A welding robot's shoulder drive moves the elbow through this lever and a link. 400 a year, indoors.

Datum: shoulder axis; x sideways from the arm's middle, y rearward, z up (mm).

- Reducer: face at x 111, Ø237 nose entering 4; nine M16 on Ø178, in threes 17.5° apart about 60°, 180° and 300° (from y toward z). Peak 8,400 N m. Grease enters through this part.
- Stub shaft: Ø70, pressed 28 deep from x 12, toward the reducer.
- Counterweight: face at y 492; M16 at x −90 and 32, z 38 and −66; 12 mm pins at (x −45, z −82) and (82, −14).
- Link: 60 wide at x −30, rising from the counterweight's pin at y 565, leaning up to 72°. It pulls 14.9 kN when square to the beam, and 48 kN at full lean.
- Stop buffer: Ø80, face at y 5, centre x 68, z −218, met with the tail 31° down; 1.2 kJ.
- Setting pin: Ø12 at y 166, z −20, entering from the reducer's side.

The part joins a round hub to an offset end face, with a slot for the link between. That's a casting's shape. I choose ductile iron for the blow on the buffer, sand-cast with one core in the slot and one in the beam's hollow, whose rear end runs 20 mm behind a lip.

The hub is 280 mm across, so the nine screws on Ø178 sit well inside it. Its web is 43 mm thick behind the reducer's face, enough for blind threads 29 mm deep that keep the grease in.

The beam is a channel, open on the side away from the reducer, with a web of about 40 mm. Near the hub the link's 14.9 kN acts on a lever of about 405 mm and bends it with some 30 MPa. The link also pulls about 120 mm beside the web, which adds some 25 MPa of shear. At full lean its 48 kN also puts 46 kN along the beam, about 100 mm beside the section's middle and 57 mm above it. That adds some 70 MPa, so the beam sees about 100 MPa, or 110 with the shear. Ductile iron yields at about 250 MPa, so it holds.

Toward the rear the beam widens across the arm's middle, so that the counterweight's screws stand on both sides of the 74 mm slot. The slot is open above, where the link leans. A horn cast under the hub meets the buffer squarely at 31°. The reducer's pilot and the stub's seat are bored in line.

The model, in build123d:

```python
"""Crank."""

import math
from functools import cache
from typing import NamedTuple
from build123d import *

UP = (0, 0, 1)
RIGHT = (1, 0, 0)
LEFT = (-1, 0, 0)
REAR = (0, 1, 0)
CENTRE = ((0, 0),)


class Cut(NamedTuple):
    """Round machined features in the face that looks toward `way` at `level`. Spots are (y, z), (x, z) or (x, y)."""
    kind: str  # seat (bored to fit, with a lead-in), recess, drill, tap, ream or jig ream
    way: tuple
    level: float
    d: float
    depth: float
    spots: tuple = CENTRE
    through: bool = False
    head: tuple = ()  # counterbore: diameter, depth


class Reducer(NamedTuple):
    """The output face is z = 0, the input side looks to +z."""
    flange_d: float
    body_d: float
    case_z: tuple
    flange_z: tuple
    case_screw: int
    case_spots: tuple
    nose_d: float
    core_d: float
    bore: float
    recess_d: float
    o_ring: tuple  # bore, cord
    input_d: float
    spur_d: float
    spur_z: tuple
    screw: int
    spots: tuple
    seat_z: float  # of the through screws' heads; 0 if the output face is tapped
    sunk: float = 0  # depth of the case screws' counterbores
    pin: tuple = ()  # place of the dowel hole in the output face
    mesh_z: tuple = ()  # of spur gears that lie inside, at the output end


def polar(r, angle, about=(0, 0)):
    return about[0] + r * math.cos(math.radians(angle)), about[1] + r * math.sin(math.radians(angle))


def circle_of(count, d, first=0, about=(0, 0)):
    return tuple(polar(d / 2, first + 360 * k / count, about) for k in range(count))


def groups_of(count, d, step, first=60):
    """Three groups of holes, between a reducer's three cranks."""
    return tuple(polar(d / 2, first + 120 * g + step * (k - (count - 1) / 2)) for g in range(3) for k in range(count))


DRAFT = 1  # on the sand castings
PITCH = {3: 0.5, 4: 0.7, 5: 0.8, 6: 1, 8: 1.25, 10: 1.5, 12: 1.75, 16: 2, 20: 2.5, 150: 2, 172: 2}
TAP_DRILL = {3: 2.5, 4: 3.3, 5: 4.2, 6: 5, 8: 6.8, 10: 8.5, 12: 10.2, 16: 14, 20: 17.5}
FIXTURE_D = 9  # holes for the studs that hold a casting on the machine
SHOULDER = SHOULDER_Y, SHOULDER_Z = -170, 970  # J2 and the J3 drive, from the base's underside
LINK_X = -30
MAIN = Reducer(295, 245, (8, 87), (38, 80), 10, circle_of(16, 270, 11.25), 237, 211, 48, 130, (212, 4), 46, 92, (88, 100), 16, groups_of(3, 178, 17.5), 66)
OUTPUT_X = 111  # output faces of the shoulder reducers
SHELF_Y = -245
SHELF_Z = 752
SHELF_BUFFER = (80, 80)
TOE_X = (28, 108)
TOE_STOP = -31
HORN_Y, HORN_R = SHELF_Y + SHELF_BUFFER[1] - SHOULDER_Y, SHOULDER_Z - SHELF_Z + 42
HORN = ((HORN_Y, -110), (HORN_Y, -HORN_R, 4), (HORN_Y + 26, -HORN_R, 10), (HORN_Y + 66, -110))  # the crank's, from J2, as it lies on its buffer
CRANK_ZERO = Cut("ream", RIGHT, 108, 12, 14, ((166, -20),))
ARM_HUB_R = 140
CRANK_X, CRANK_W, WEIGHT_Y = (12, 115), 108, 492
CRANK_SIDE = ((60, 6), (392, 6, 20), (WEIGHT_Y + 12, 80), (WEIGHT_Y + 12, -105), (370, -105, 200), (60, -120))
CRANK_PLAN = ((CRANK_X[0], -200), (CRANK_X[0], 375, 30), (-CRANK_W, 455), (-CRANK_W, 520), (CRANK_W, 520), (CRANK_W, -200))
CRANK_POCKET, CRANK_POCKET_X = (160, 448, -86, -14), 68
CRANK_PILOT = Cut("seat", RIGHT, CRANK_X[1], MAIN.nose_d, CRANK_X[1] - OUTPUT_X)
CRANK_THREADS = Cut("tap", RIGHT, OUTPUT_X, 16, 29, MAIN.spots)
CRANK_INLET_PLACE, CRANK_GREASE = Rot(X=24), Cut("tap", REAR, ARM_HUB_R, 10, 15, ((101, 0),))  # inlet of J3
CRANK_GREASE_WAY = CRANK_GREASE._replace(kind="drill", d=TAP_DRILL[10], depth=78, through=True)
CRANK_STUB_SEAT = Cut("seat", LEFT, CRANK_X[0], 70, 30)
CRANK_FIXTURE = Cut("drill", RIGHT, CRANK_X[1], FIXTURE_D, CRANK_X[1] - CRANK_X[0], (polar(129, 130), polar(129, 230), (330, -50)), True)
WEIGHT_BOLTS, WEIGHT_DOWELS = ((-90, 38), (32, 38), (32, -66), (-90, -66)), ((-45, -82), (82, -14))
CRANK_END_THREADS = Cut("tap", REAR, WEIGHT_Y, 16, 25, WEIGHT_BOLTS)
CRANK_DOWELS = Cut("ream", REAR, WEIGHT_Y, 12, 16, WEIGHT_DOWELS)
LINK_SLOT = 74
LINK_SWEEP = ((340, 22), (500, -21), (532, -52, 20), (598, -52, 20), (830, 62), (830, 200), (340, 200))  # open to the front so that the link can lean


def point(way, level, spot=(0, 0)):
    u, v = spot
    return Vector(level, u, v) if way[0] else Vector(u, level, v) if way[1] else Vector(u, v, level)


def at(way, level=0, spot=(0, 0), spin=0):
    """The place of a round piece whose z looks toward `way`."""
    return Plane(point(way, level, spot), REAR if way[0] else RIGHT, way).location * Rot(Z=spin)


def outline(points):
    """A polygon through (u, v), or (u, v, corner radius)."""
    with BuildSketch() as sketch:
        flat = [p[:2] for p in points]
        Polygon(*(flat if winding(points) > 0 else flat[::-1]), align=None)
        for u, v, r in (p for p in points if len(p) == 3):
            fillet(sketch.vertices().sort_by_distance((u, v, 0))[0], r)
    return sketch.sketch


def winding(points):
    return math.copysign(1, sum(a[0] * b[1] - b[0] * a[1] for a, b in zip(points, (*points[1:], points[0]))))


def oblong(u0, u1, v0, v1, r=0):
    return outline([(*p, r) if r else p for p in ((u0, v0), (u1, v0), (u1, v1), (u0, v1))])


def discs(d, spots=CENTRE):
    with BuildSketch() as sketch:
        with Locations(*spots):
            Circle(d / 2)
    return sketch.sketch


def pad(axis, sketch, start, end, mode=Mode.ADD, draft=0):
    """Extrudes a sketch along X, Y or Z; with draft it narrows from `start`."""
    plane, way = {"X": (Plane.YZ.offset(start), RIGHT), "Y": (Plane.XZ.offset(-start), REAR), "Z": (Plane.XY.offset(start), UP)}[axis]
    along = Vector(way) * math.copysign(1, end - start)
    body = extrude(plane * sketch, abs(end - start), dir=along, mode=Mode.PRIVATE)
    if draft:
        walls = lambda solid: [f for f in solid.faces() if abs(f.normal_at().dot(along)) < 0.5]
        body = Part([solid.draft(walls(solid), Plane(plane.origin, z_dir=along), draft) for solid in body.solids()])
    if mode != Mode.PRIVATE:
        add(body, mode=mode)
    return body


def pocket(axis, sketch, start, end, draft=0):
    return pad(axis, sketch, start, end, Mode.SUBTRACT, draft)


def parted(axis, sketch, start, end, parting=0):
    """A body with draft to both sides of the mould's parting."""
    pad(axis, sketch, parting, start, draft=DRAFT)
    pad(axis, sketch, parting, end, draft=DRAFT)


def trim(way, level):
    """Takes off all that lies beyond a plane."""
    split(bisect_by=Plane(point(way, level), z_dir=way), keep=Keep.BOTTOM)


def spun(points, mode=Mode.ADD):
    """Revolves (r, z) points about z."""
    return revolve(Plane.XZ * outline(points), Axis.Z, mode=mode)


def lead_in(cut):
    return {"seat": 1, "ream": 0.4}.get(cut.kind, 0)


def pilot_drill(cut):
    """Diameter and depth of the drill that goes ahead of a tap or reamer."""
    if cut.kind == "tap":
        return TAP_DRILL[cut.d], cut.depth + 2 * PITCH[cut.d]
    return cut.d - 0.3, cut.depth + 1


def machine(*cuts, place=Pos()):
    """Bores, drills and taps the piece that is being built."""
    for cut in cuts:
        r, lead, floor = cut.d / 2, lead_in(cut), -cut.depth - cut.through
        if cut.head:
            wall = [(cut.head[0] / 2, 0), (cut.head[0] / 2, -cut.head[1]), (r, -cut.head[1])]
        else:
            wall = [(r + lead, 0), (r, -lead)] if lead else [(r, 0)]
        end = [(r, floor), (0, floor)]
        if cut.kind in ("tap", "ream") and not cut.through:
            d, depth = pilot_drill(cut)
            end = [(r, floor), (d / 2, floor), (d / 2, -depth), (0, -depth - d / 2 * math.tan(math.radians(20)))]
        elif cut.kind == "drill" and not cut.through:
            end = [(r, floor), (0, floor - r * math.tan(math.radians(20)))]
        tool = spun([(0, 0), *wall, *end], Mode.PRIVATE)
        add([place * at(cut.way, cut.level, spot) * tool for spot in cut.spots], mode=Mode.SUBTRACT)


CRANK_PARTING = 80


@cache
def crank_casting():
    with BuildPart() as crank:
        parted("X", outline(CRANK_SIDE), -CRANK_W - 1, CRANK_W + 1, CRANK_PARTING)
        pad("Z", outline(CRANK_PLAN), -200, 200, Mode.INTERSECT)
        parted("X", discs(2 * ARM_HUB_R), *CRANK_X, CRANK_PARTING)
        parted("X", Rot(Z=-TOE_STOP) * outline(HORN), *TOE_X, CRANK_PARTING)
        trim(REAR, WEIGHT_Y)
        pocket("X", oblong(*CRANK_POCKET, 20), LINK_X - LINK_SLOT / 2, CRANK_POCKET_X, 2)
        pocket("X", discs(240) - discs(110), CRANK_X[0], CRANK_POCKET_X, 3)
        pocket("X", discs(130), CRANK_X[1], 94, 5)  # grease room
        pocket("X", outline(LINK_SWEEP), LINK_X - LINK_SLOT / 2, LINK_X + LINK_SLOT / 2)
    return crank.part


@cache
def make_crank():
    with BuildPart() as crank:
        add(crank_casting())
        machine(CRANK_PILOT, CRANK_THREADS, CRANK_STUB_SEAT, CRANK_FIXTURE, CRANK_END_THREADS, CRANK_DOWELS, CRANK_ZERO)
        machine(CRANK_GREASE_WAY, CRANK_GREASE, place=CRANK_INLET_PLACE)
    return crank.part


result = make_crank()
```
